The two side plates of a ratchet handle must stay parallel while a pawl slides between them. This tie holds them 73.2 mm apart, inner face to inner face, at a point 61 mm from the grip's axis; each plate is 2.5 mm thick and has a 6.2 mm hole for it. A driver pulls the grip with up to 500 N, not always in the middle, so the tie also resists racking. It is fitted once and never removed, and works outdoors in road salt. The product needs one, 100,000 a year.

The tie has to set a distance and then hold it for good, so I make it a shouldered rivet. The body is 8 mm in diameter and 73.2 mm long. Its shoulders stop the plates from moving inward, and 6 mm spigots pass through the holes with 0.2 mm of play.

At assembly each end is riveted to a head 8.5 mm across and 1 mm high, with a small crown left by the hollow snap. The head covers the 6.2 mm hole by more than 1 mm all round. Overall length after riveting is 82.6 mm.

Cold-heading steel C10C is soft enough to rivet without cracks. The spigots are extruded on the header, which wastes no metal and suits the volume better than turning. The rod is zinc plated before it is riveted.

The model, in CadQuery:

```python
"""Cross rod."""

import cadquery as cq

SIDE_PLAY = 0.3
FRAME_T = 3
INNER = 54  # takes 50 mm webbing to EN 12195-2
WHEEL_T = 3
PLATE_T = 2.5
ROD_D = 8
SPIGOT_D = 6
RIVET_D = 8.5
RIVET_H = 1
PIP_H = 1.2
CHEEK_Y = INNER / 2 + FRAME_T
PLATE_Y = CHEEK_Y + 2 * (WHEEL_T + SIDE_PLAY)

rod = cq.Workplane("XY").circle(ROD_D / 2).extrude(PLATE_Y, both=True)
spigot = cq.Workplane("XY").circle(SPIGOT_D / 2).extrude(PLATE_Y + PLATE_T, both=True)
rivet = (
    cq.Workplane("XY")
    .workplane(offset=PLATE_Y + PLATE_T)
    .circle(RIVET_D / 2)
    .extrude(RIVET_H)
)
rod = (
    rod.union(spigot)
    .union(rivet)
    .union(rivet.mirror("XY"))  # riveted over the plates
    .faces("<Z or >Z")
    .edges()
    .fillet(0.6)
)

pip = (
    cq.Workplane("XY")
    .circle(SPIGOT_D / 2)
    .extrude(PLATE_Y + PLATE_T + RIVET_H + PIP_H, both=True)
)
rod = rod.union(pip)  # the hollow snap leaves a crown
rod = rod.faces("<Z or >Z").edges().fillet(1)

result = rod
```
